Inside a toy robot's forearm, a lamp, a picture film and a lens must share one axis. This part holds them. Distances are forward from the elbow along that axis.

The lamp is a 5 mm LED with a 5.8 mm flange from 24.7 to 25.7 mm; its tip is at 33.3 mm. The film is a 7.1 mm disc, 0.2 mm thick, with a flat 2.9 mm from its centre that must stay on top. The lens has a 10 mm rim whose flat back is at 43.9 mm. For a sharp picture at about a metre, the film's front must be 9.7 mm behind that.

The forearm holds the part by a rib from 31.3 to 32.5 mm with a 7.75 mm hole. On top the hole has a notch 2.7 mm wide, out to 7 mm from the axis. A front ring, bored 10.2 mm, is cemented over the end from 42.8 mm on; its lip at 45.2 mm keeps the lens, whose rim is 1.3 mm thick, against the end. No stray light, and nothing may turn. 100,000 a year.

The picture's sharpness hangs on one length, so the film's seat and the lens's seat are both in this one piece. The film lies on a step at 34 mm and the lens on the end at 43.9 mm. With 0.2 mm of film, that leaves the 9.7 mm. The film would slide forward if it were loose, so a dot of glue on its edge, outside the 5.1 mm that the lamp lights, keeps it on the step.

Black ABS keeps the light in. The tube is about 10.1 mm outside at the front, to fit the ring. At 32.6 mm it steps down to a 7.6 mm neck, which passes the rib's hole, and the step bears on the rib.

The rear bore narrows from 5.3 to 5.1 mm and centres the LED, whose flange stops at the tube's end. The flange is clear and stands outside the tube, so black glue over it and round the leads holds the LED and stops the light that leaks there. The front bore is 7.2 mm at the film's seat.

A key 2.4 mm wide on the neck fits the rib's notch, so the tube can't turn. A flat inside the front bore, on the same side, keeps the film upright.

The mould parts at the outer step. Two core pins, one from each end, meet at the film's seat, so both bores open outward.

CAD program (build123d, mm):

```python
"""Projector tube. Its key, and the flat in its bore, lie toward +y."""

import math
from itertools import accumulate
from build123d import *

WALL_DRAFT = 1
RIB_DRAFT = 0.6


def oblong(x0, x1, y0, y1):
    return (x0, y0), (x1, y0), (x1, y1), (x0, y1)


LENS_RIM = 10
LENS_SEAT = 45.2
LENS_T = 1.3
SLIDE_AT = 34
SLIDE_D = 7.1
TUBE_STEP = 32.6
TUBE_END = 25.7
TUBE_NECK = 7.6
TUBE_KEY_W, TUBE_KEY_R, SLIDE_FLAT = 2.4, 6.8, 2.9  # they keep the projector from turning


def slope(angle):
    return math.tan(math.radians(angle))


def grown(outline, by):
    """An outline with every side moved outward."""
    corners = list(zip(outline[-1:] + outline[:-1], outline, outline[1:] + outline[:1]))
    by *= math.copysign(1, sum(a[0] * b[1] - b[0] * a[1] for a, b, _ in corners))
    moved = []
    for a, b, c in corners:
        p, q = (Vector(v[1] - u[1], u[0] - v[0]).normalized() for u, v in ((a, b), (b, c)))
        shift = (p + q) * (by / (1 + p.dot(q)))
        moved.append((b[0] + shift.X, b[1] + shift.Y))
    return tuple(moved)


def prism(outline, z0, z1, draft=-WALL_DRAFT, radius=0, smooth=False):
    """An outline at z0, drawn to z1. It widens on its way by a positive draft. smooth: a curve through the points."""
    wires = []
    for z, by in ((z0, 0), (z1, abs(z1 - z0) * slope(draft))):
        points = [(x, y, z) for x, y in grown(outline, by)]
        if smooth:
            knots = [0, *accumulate(math.dist(a, b) for a, b in zip(outline, outline[1:] + outline[:1]))]
            wires.append(Wire([Edge.make_spline(points, periodic=True, parameters=knots)]))
        else:
            face = Face(Wire.make_polygon(points))
            wires.append((face.fillet_2d(radius, face.vertices()) if radius else face).outer_wire())
    return Solid.make_loft(wires, ruled=True)


def turned(profile, axis=Axis.Z):
    """A body of revolution about an axis through the origin, from (radius, distance along the axis)."""
    across = Vector(0.6, 0.8, 0) if axis.direction.Z else Vector(0, 0, 1)
    return Solid.revolve(Face(Wire.make_polygon([across * r + axis.direction * t for r, t in profile])), 360, axis)


front, r, bore_r, lamp_r = LENS_SEAT - LENS_T, LENS_RIM / 2 + 0.05, SLIDE_D / 2 + 0.05, 2.55
with BuildPart() as tube:
    add(turned([(r, front), (r + 0.12, TUBE_STEP), (TUBE_NECK / 2, TUBE_STEP), (TUBE_NECK / 2 - 0.08, TUBE_END), (lamp_r + 0.1, TUBE_END),
                (lamp_r, SLIDE_AT), (bore_r, SLIDE_AT), (bore_r + 0.11, front)]))  # fmt: skip
    add(prism(oblong(-TUBE_KEY_W / 2, TUBE_KEY_W / 2, lamp_r + 0.5, TUBE_KEY_R), TUBE_STEP, TUBE_STEP - 4, -RIB_DRAFT))
    add(prism(oblong(-2.4, 2.4, SLIDE_FLAT + 0.05, bore_r + 0.5), SLIDE_AT, front, -RIB_DRAFT))

result = tube.part
```
